This is the fixed foot of a robot arm: it stands on a steel plate with M16 threads at (±170, ±130) and (±130, ±170) mm from the turning axis, x forward and y to the left, and with 8 mm pins at (120.2, 120.2) and (-120.2, -120.2), and 135 mm above the plate it carries a housing with a 319.7 mm spigot and sixteen M10 screws on a 346 mm circle, which also holds an 8 mm pin, 34° left of the front. Below the spigot the housing's body is 312 mm across and hangs down to 56 mm above the plate. Behind the axis, at 275 mm, three flat plates covering 363 x 150 mm close a connector room to IP54, from which three cable bundles pass to the hollow middle through a 140 x 40 mm sealed entry frame; a tool line comes in at the side, where its earth lead takes an M6 screw. A stop block 70 mm wide, with a 20 mm buffer at each end, must slide 38 mm either way, 189 to 259 mm behind the axis and 121 to 176 mm up. A plate on four M5 screws keeps it down. It is pushed by a lug on the column that turns about the axis (J1); the lug passes 188 to 204 mm from the axis, with its underside 148 mm up. Peak torques are 4,500 N m about the axis and 11,000 N m tilting; 400 a year.

Drum, connector room, feet and stop housing in one piece call for a casting. I choose ductile iron, sand-cast upside down round one core and milled from four sides. Outer walls have at least 1.5° of draft.

The drum is 376 mm across at its foot, with walls of about 20 mm, and has a 320 mm seat for the spigot. A seat 24 mm deep would hold the spigot, but a cast lip of 314 mm would stand below it and leave the housing's 312 mm body only 1 mm all round; a sand casting and its core don't hold that. So the 320 mm bore goes 38 mm deep, which cuts the lip away and leaves 4 mm. Four feet, 25 mm thick under the bolt heads, carry two bolts each. Tilting puts 11,000 × 0.214 / 0.183 = 12.9 kN on the worst bolt, which is easy for M16. Two 8 mm dowel holes fix its position.

A 10 mm bulkhead with a cable window separates the connector room from the drum, so only the room has to be sealed. Its rear face is milled in one plane for a common gasket.

The stop block runs in a milled groove between two cast horns, 26 mm thick. Their faces stand 93 mm from the middle: 35 for half the block, 20 for the buffer and 38 for its travel.

CAD program (CadQuery, mm):

```python
"""Base."""

import math
import cadquery as cq

PITCH = {5: 0.8, 6: 1, 10: 1.5}
STOCK = 3
LEAD_IN = 0.8
PRINT_L = 30
SQUEEZE = 0.2
GASKET_T = 2
GASKET_GAP = GASKET_T * (1 - SQUEEZE)
DRILL_POINT, HSS_POINT = 140, 118
DOWEL_D = 8
DOWEL_L = 18
MARK_D = 3
MARK_DEPTH = 1.5
WAYS = {"+X": (1, 0, 0), "-X": (-1, 0, 0), "-Y": (0, -1, 0), "+Z": (0, 0, 1), "-Z": (0, 0, -1)}


def point(axis, level, u, v):
    """The point (u, v) of the plane square to an axis: (y, z), (x, z) or (x, y)."""
    return {"X": (level, u, v), "Y": (u, level, v), "Z": (u, v, level)}[axis[-1]]


def polar(radius, angle):
    return radius * math.cos(math.radians(angle)), radius * math.sin(math.radians(angle))


def ring(pcd, count, first=0):
    return [polar(pcd / 2, first + 360 * k / count) for k in range(count)]


def grid(us, vs):
    return [(u, v) for u in us for v in vs]


def oblong(u0, u1, v0, v1, radius):
    corners = [(u0, v0), (u1, v0), (u1, v1), (u0, v1), (u0, v0)]
    return cq.Sketch().polygon(corners).vertices().fillet(radius)


def disc(d):
    return cq.Sketch().circle(d / 2)


def prism(outline, axis, start, end):
    """Extrudes an outline along an axis."""
    plane = {"X": "YZ", "Y": "XZ", "Z": "XY"}[axis]
    length = start - end if axis == "Y" else end - start
    return cq.Workplane(plane, origin=point(axis, start, 0, 0)).placeSketch(outline).extrude(length)


def drafted(outline, start, end, draft=1.5, edge=0):
    """Extrudes an outline along Z with draft; edge rounds the rim of the far end."""
    body = cq.Workplane("XY").placeSketch(outline).extrude(abs(end - start), taper=draft)
    if edge:
        body = body.faces(">Z").edges().fillet(edge)
    if end < start:
        body = body.mirror("XY")
    return body.translate((0, 0, start))


def plain(d, depth, way, level, spots, tap=0, tap_depth=0, angle=DRILL_POINT):
    """Cutters for holes, with their threads at the major diameter and the drill's point."""
    mouth = [(tap / 2, 0), (tap / 2, -tap_depth), (d / 2, -tap_depth)] if tap else [(d / 2, 0)]
    tip = depth + d / 2 / math.tan(math.radians(angle / 2))
    cutter = (
        cq.Workplane("XZ")
        .polyline([(0, 0), *mouth, (d / 2, -depth), (0, -tip)])
        .close()
        .revolve(360, (0, 0, 0), (0, 1, 0))
    )
    places = [cq.Location(cq.Plane(origin=point(way, level, *p), normal=WAYS[way])) for p in spots]
    return cutter.newObject([cutter.val().moved(place) for place in places])


def tapped(m, depth, way, level, spots, through=False):
    pitch = PITCH[m]
    tap_depth = depth + (2 * pitch if through else 0)
    return plain(round(m - pitch, 1), tap_depth + 3 * pitch, way, level, spots, m, tap_depth)


def dowel_holes(way, level, spots):
    return plain(DOWEL_D, DOWEL_L / 2 + 1, way, level, spots)


def zero_marks(way, level, spots):
    """Drilled dots, which are lined up across a joint to set its encoder."""
    return plain(MARK_D, MARK_DEPTH, way, level, spots)


BUFFER_T = 20
DRUM_D, DRUM_H, DRUM_BORE, FOOT_H = 376, 135, 320, 25
FOOT_SPOTS = grid((-170, 170), (-130, 130)) + grid((-130, 130), (-170, 170))
BOX_X, BOX_FRONT, BOX_Y0, BOX_Y1, BOX_H = -275, -194, -122, 252, 158
PORT_Y, PORT_W, PORT_H = -203, 146, 84
PANEL_SEAM, PANEL_YS = 117, (-108, -3, 102)
PANEL_SPOTS = grid(PANEL_YS, (14,)) + grid(PANEL_YS[::2], (62, PANEL_SEAM - 8))
BLANK_SPOTS = grid(PANEL_YS, (144,)) + grid(PANEL_YS[::2], (PANEL_SEAM + 9,))
BATTERY_SPOTS = grid((126, 238), (14, 144))
PORT_SPOTS = grid((-63, 63), (16, 70))
BASE_FLOOR, ZERO_X, EARTH_AT, EARTH_Y = 12, 192, (-120, 13), -197
ZERO_LUG_Z = 148
SLIDER_W = 70
SLIDER_TRAVEL = 38
SLIDER_PLAY = 0.2
TRACK_Z = 165
SLIDER_XS, SLIDER_ZS, TONGUE_X, TAIL_X = (-259, -189), (121, 176), -206, -249
TRACK_XS, TRACK_Y, HORN_T = (BOX_X - 0.2, BOX_FRONT - 4.5), SLIDER_TRAVEL + SLIDER_W / 2 + BUFFER_T, 26
LIP_Z, GROOVE_Z = ZERO_LUG_Z - 3, SLIDER_ZS[0] - 0.05
KEEPER_SPOTS = grid((-266,), (-54, -18, 18, 54))
BOX_FACE = BOX_X + GASKET_GAP
BULKHEAD_XS = (-190, -180)
ENTRY_Z = 35
BOX_WINDOWS = [oblong(-98, 92, 24, 102, 10), oblong(134, 230, 24, 134, 10)]
ENTRY_SPOTS = grid((-63, 63), (ENTRY_Z,))
POT_SPOTS = ring(346, 16, 0)
BASE_DOWELS, POT_DOWEL = ring(340, 2, 45), ring(346, 1, 34)
TOOLING_D, TOOLING_RECESS = 9, 6  # holes that hold the iron castings on their fixtures, with room for a screw's head
BASE_TOOLING_SPOTS = grid((-150, 150), (-150, 150))


def base_outside():
    base = drafted(disc(DRUM_D), -STOCK, DRUM_H + STOCK)
    foot = drafted(
        cq.Sketch().polygon([(140, -95), (243, -52), (243, 52), (140, 95), (140, -95)]).vertices(">X").fillet(28),
        -STOCK, FOOT_H + 2, draft=3, edge=4,
    )
    for turn in range(45, 360, 90):  # feet
        base = base.union(foot.rotate((0, 0, 0), (0, 0, 1), turn))
    return (
        base
        .union(drafted(oblong(BOX_FACE - 5.9, BOX_FRONT, BOX_Y0 - 3, BOX_Y1 + 3, 12), -STOCK, BOX_H, edge=6))
        .union(drafted(oblong(BOX_FRONT - 30, -110, -108, 108, 14), -STOCK, 116, edge=10))  # cable tunnel
        .union(drafted(oblong(-PORT_W / 2, PORT_W / 2, PORT_Y - 5, -140, 8), -STOCK, PORT_H, edge=4))
        .union(drafted(oblong(170, ZERO_X + 14, -14, 14, 6), -STOCK, DRUM_H - 4))  # rib with the J1 zero
        # housing of the J1 stop
        .union(drafted(oblong(*TRACK_XS, -TRACK_Y - HORN_T, TRACK_Y + HORN_T, 6), BOX_H - 8, SLIDER_ZS[1], edge=2))
        .union(drafted(oblong(TONGUE_X - 6, SLIDER_XS[1], -TRACK_Y + BUFFER_T + 4, TRACK_Y - BUFFER_T - 4, 6), 110, BOX_H))
        # its web to the drum
        .union(drafted(oblong(TONGUE_X, -168, -TRACK_Y + BUFFER_T + 6, TRACK_Y - BUFFER_T - 6, 6), 110, DRUM_H - 2))
        .cut(drafted(oblong(SLIDER_XS[0] + STOCK, TONGUE_X - STOCK, STOCK - TRACK_Y, TRACK_Y - STOCK, 12), SLIDER_ZS[1] + 1, GROOVE_Z + STOCK))
        # way of the column's lug
        .cut(drafted(oblong(TONGUE_X - 12, SLIDER_XS[1] + 3, -TRACK_Y + 10, TRACK_Y - 10, 4), SLIDER_ZS[1] + 1, LIP_Z))
    )


def base_casting():
    core = (
        cq.Workplane("XZ")
        .polyline([(0, -40), (150, -40), (150, 14), (165, 30), (165, 86), (157, 104), (157, DRUM_H + 40), (0, DRUM_H + 40)])
        .close()
        .revolve(360, (0, 0, 0), (0, 1, 0))
        .edges(cq.selectors.RadiusNthSelector(-1))
        .fillet(10)
    )
    step = TRACK_Y + HORN_T + 2  # the ceiling is lower under the J1 stop
    box_outline = (
        cq.Sketch()
        .polygon([(BOX_Y0 + 14, BASE_FLOOR), (BOX_Y1 - 14, BASE_FLOOR), (BOX_Y1 - 14, BOX_H - 12), (step, BOX_H - 12),
                  (step, GROOVE_Z - 12), (BOX_Y0 + 14, GROOVE_Z - 12), (BOX_Y0 + 14, BASE_FLOOR)])
        .vertices()
        .fillet(10)
    )
    box_room = prism(box_outline, "X", BOX_X + 15, BOX_FRONT - 14).faces("|X").edges().fillet(4)

    base = base_outside().cut(core).cut(box_room)
    for start, end in ((BOX_X + 30, BULKHEAD_XS[0]), (BULKHEAD_XS[1], -110)):
        base = base.cut(prism(oblong(-90, 90, BASE_FLOOR, 96, 10), "X", start, end))
    base = base.cut(prism(oblong(-54, 54, ENTRY_Z - 12, ENTRY_Z + 12, 8), "X", BULKHEAD_XS[0] - 1, BULKHEAD_XS[1] + 1))
    for window in BOX_WINDOWS:
        base = base.cut(prism(window, "X", BOX_X - PRINT_L, BOX_X + 30))
    return base.cut(prism(oblong(-55, 55, -30, 72, 8), "Y", PORT_Y - 30, -120))


BASE_CUTS = [
    # underside
    prism(oblong(-295, 215, -220, 265, 10), "Z", 0, -8),
    # pot face
    prism(disc(380), "Z", DRUM_H, DRUM_H + 8),
    # pot seat, down to where the core is as wide, so that no cast lip stands round the pot's body
    prism(disc(DRUM_BORE), "Z", DRUM_H - 38, DRUM_H),
    cq.Solid.makeCone(DRUM_BORE / 2 - LEAD_IN, DRUM_BORE / 2 + LEAD_IN, 2 * LEAD_IN, cq.Vector(0, 0, DRUM_H - 2 * LEAD_IN)),
    # slider track
    prism(oblong(TRACK_XS[0] - 12, TAIL_X, -TRACK_Y, TRACK_Y, 10), "Z", TRACK_Z, SLIDER_ZS[1] + 1),
    # slider groove
    prism(oblong(SLIDER_XS[0] - SLIDER_PLAY, TONGUE_X + SLIDER_PLAY, -TRACK_Y, TRACK_Y, 9.5), "Z", GROOVE_Z, SLIDER_ZS[1] + 1),
    # horn faces
    prism(oblong(TONGUE_X - 22, TONGUE_X + 30, -TRACK_Y, BUFFER_T - TRACK_Y, 9.5), "Z", GROOVE_Z, SLIDER_ZS[1] + 1),
    prism(oblong(TONGUE_X - 22, TONGUE_X + 30, TRACK_Y - BUFFER_T, TRACK_Y, 9.5), "Z", GROOVE_Z, SLIDER_ZS[1] + 1),
    # bolt seats
    *[prism(disc(34), "Z", FOOT_H, FOOT_H + 4).translate((x, y, 0)) for x, y in FOOT_SPOTS],
    # earth seat
    prism(oblong(-156, -96, -12, FOOT_H + 12, 10), "Y", EARTH_Y, EARTH_Y - 12),
    # connector face
    prism(oblong(BOX_Y0 - 12, BOX_Y1 + 12, -12, SLIDER_ZS[1] + 12, 10), "X", BOX_FACE, BOX_X - 12),
    # port face
    prism(oblong(-86, 86, -12, PORT_H + 12, 10), "Y", PORT_Y, PORT_Y - 12),
]

BASE_HOLES = {
    "tooling": plain(TOOLING_D, FOOT_H, "+Z", FOOT_H + 2, BASE_TOOLING_SPOTS),
    "recesses": plain(16, STOCK + TOOLING_RECESS, "-Z", -STOCK, BASE_TOOLING_SPOTS, angle=HSS_POINT),
    "feet": plain(18, FOOT_H + 1, "+Z", FOOT_H, FOOT_SPOTS),
    "pot": tapped(10, 20, "+Z", DRUM_H, POT_SPOTS),
    "dowels": dowel_holes("-Z", 0, BASE_DOWELS),
    "pot dowel": dowel_holes("+Z", DRUM_H, POT_DOWEL),
    "keeper": tapped(5, 11, "+Z", TRACK_Z, KEEPER_SPOTS),
    "zero": zero_marks("+X", ZERO_X + 11, [(0, DRUM_H - 10)]),
    "panel": tapped(5, 8, "-X", BOX_FACE, PANEL_SPOTS),
    "blank": tapped(5, 8, "-X", BOX_FACE, BLANK_SPOTS),
    "battery": tapped(5, 8, "-X", BOX_FACE, BATTERY_SPOTS),
    "entry": tapped(5, BULKHEAD_XS[1] - BULKHEAD_XS[0], "-X", BULKHEAD_XS[0], ENTRY_SPOTS, True),
    "port": tapped(5, 10, "-Y", PORT_Y, PORT_SPOTS),
    "earth": tapped(6, 11, "-Y", EARTH_Y, [EARTH_AT]),
}

base = base_casting()
for cutter in [*BASE_CUTS, *BASE_HOLES.values()]:
    base = base.cut(cutter)

result = base
```
